A small tracked robot carries a 7 kg battery on the floor of its welded hull. Something at each end of the battery must keep it from sliding lengthwise.

Measured from the centre of the battery's base:
- The battery is 190 mm long, 126 mm wide and 140 mm high. It is lifted straight up for service, so leave about 0.5 mm at each end.
- The floor is 4 mm aluminium 5052, and the hull must stay watertight.
- At the tighter end, the hull's wall stands 112 mm from the centre.
- Bars cross the floor on both sides, with their near faces 68.5 mm from the centre. A strap screwed to them holds the battery down, and comes off before it is lifted.
- If the robot lies on its side, one stop carries the whole battery: 69 N.
- 60 are needed a year.

The stop has to fit in the 17 mm between battery and wall, carry 69 N and leave the floor without holes. That points to a weld rather than screws, and so to aluminium that welds to the floor: 6061.

A piece of 15 mm square bar, 80 mm long, fits the gap. With 0.5 mm left at the battery, 1.5 mm remains at the wall. At 15 mm high it catches the battery's base and doesn't hinder lifting; the strap keeps the battery from tipping over it. Its 80 mm length fits well inside the 137 mm between the cross bars.

A normal fillet weld would stand out into the 0.5 mm gap. Both lower edges therefore have 5 mm bevels. The weld lies in the bevel that faces the battery and is dressed flush with the face; at the tighter end, the 1.5 mm behind the bar leaves no room for a torch. This one weld is enough: 69 N at the bar's top edge bends it with 69 x 15 = 1035 N mm, which over 80 x 5 mm of weld is about 3 MPa. With bevels on both sides, the bar fits either way round. The bevels are milled along a full bar, which is then sawn to length.

The model, in build123d:

```python
"""Battery stop. Welded to the floor in the bevel that faces the battery, and dressed flush.

The origin is the middle of its top face, x runs along the bar and z up; the floor lies at z = -15.
"""

from math import radians, sin, tan
from build123d import *

BAR_W = 15
BAR_H = 15
BATTERY_STOP_L = 80
WELD_BEVEL = 5
BATTERY_STOP = [(side * x, z) for side in (1, -1) for x, z in ((BAR_W / 2 - WELD_BEVEL, -BAR_H), (BAR_W / 2, WELD_BEVEL - BAR_H), (BAR_W / 2, 0))[::side]]


def corner(before, point, after, radius):
    """Start, middle and end of the arc that rounds a corner."""
    a, b = (before - point).normalized(), (after - point).normalized()
    half = radians(a.get_angle(b)) / 2
    return point + a * (radius / tan(half)), point + (a + b).normalized() * (radius / sin(half) - radius), point + b * (radius / tan(half))


def closed(arcs):
    """The face inside arcs (three points) and corners (one point), joined by straight lines."""
    edges = []
    for arc, following in zip(arcs, arcs[1:] + arcs[:1]):
        if len(arc) == 3:
            edges.append(Edge.make_three_point_arc(*arc))
        if (following[0] - arc[-1]).length > 1e-6:
            edges.append(Edge.make_line(arc[-1], following[0]))
    return Face(Wire(edges))


def outline(*corners):
    """A polygon; a third number rounds that corner."""
    p = [Vector(*c[:2]) for c in corners]
    return closed([corner(p[k - 1], p[k], p[(k + 1) % len(p)], c[2]) if c[2:] and c[2] else (p[k],) for k, c in enumerate(corners)])


def pad(sketch, start, end, plane=Plane.XY, mode=Mode.ADD):
    extrude(plane.offset(start) * sketch, end - start, dir=plane.z_dir, mode=mode)


with BuildPart() as bar:
    pad(outline(*BATTERY_STOP), -BATTERY_STOP_L / 2, BATTERY_STOP_L / 2, Plane.YZ)

result = bar.part
```
